A fan's bearing tube is open towards its bracket. Each of the 200,000 fans built a year needs one closure there, to keep splashes and dirt off the rear bearing.

Depths are measured from the tube's end face.
- Tube: die-cast aluminium with a 2 mm wall. Its mouth is 23 mm inside, with a 0.4 mm chamfer, and starts to narrow at 5 mm.
- The shaft's end turns at 4.1 mm. A retaining ring 14 mm across follows at 5.7 mm. Neither may be touched.
- The closure must stay put by itself in knocks of 40 g, with the axis in any direction.
- Surroundings are −25 to +50 °C with condensation. The tube warms by up to 70 K in use.

A shallow cup pressed into the mouth closes it. I draw it from 0.4 mm stainless 304, which stands condensation without a coating.

The cup is 23.1 mm outside, 0.1 mm tight. That is a strain of 0.1/23 = 0.4%, more than the thin rim can take elastically, so it yields a little and settles to the bore. Warming by 70 K loosens it by only 23 × 0.000005 × 70 = 0.008 mm. The cap weighs about 2 g, so a 40 g knock pulls with 0.002 × 40 × 9.81 = 0.8 N.

The rim points inward and is 4.5 mm deep. With the flat face flush with the tube's end, it stops 0.5 mm before the bore narrows, and the shaft's end stays 3.7 mm from the cap.

A blank of about 29 mm makes this cup in one stroke. The inside bend of 1.2 mm is three thicknesses, so the sheet does not tear.

CAD program (build123d, mm):

```python
"""Centre cap."""

from build123d import *

CAP_R, CAP_T, CAP_H, CAP_BEND, CAP_TIGHT = 11.5, 0.4, 4.5, 1.2, 0.1


def section(*corners):
    """A half section through the axis, from corners (r, z) or (r, z, blend radius)."""
    with BuildSketch(Plane.XZ) as sketch:
        Polygon(*[c[:2] for c in corners], align=None)
        for r, z, blend in (c for c in corners if len(c) == 3):
            fillet(sketch.vertices().sort_by_distance((r, z, 0))[0], blend)
    return sketch.sketch.face()


outside = CAP_R + CAP_TIGHT / 2
with BuildPart() as cap:
    revolve(section((0, 0), (outside, 0, CAP_BEND + CAP_T), (outside, CAP_H), (outside - CAP_T, CAP_H), (outside - CAP_T, CAP_T, CAP_BEND), (0, CAP_T)))

result = cap.part
```
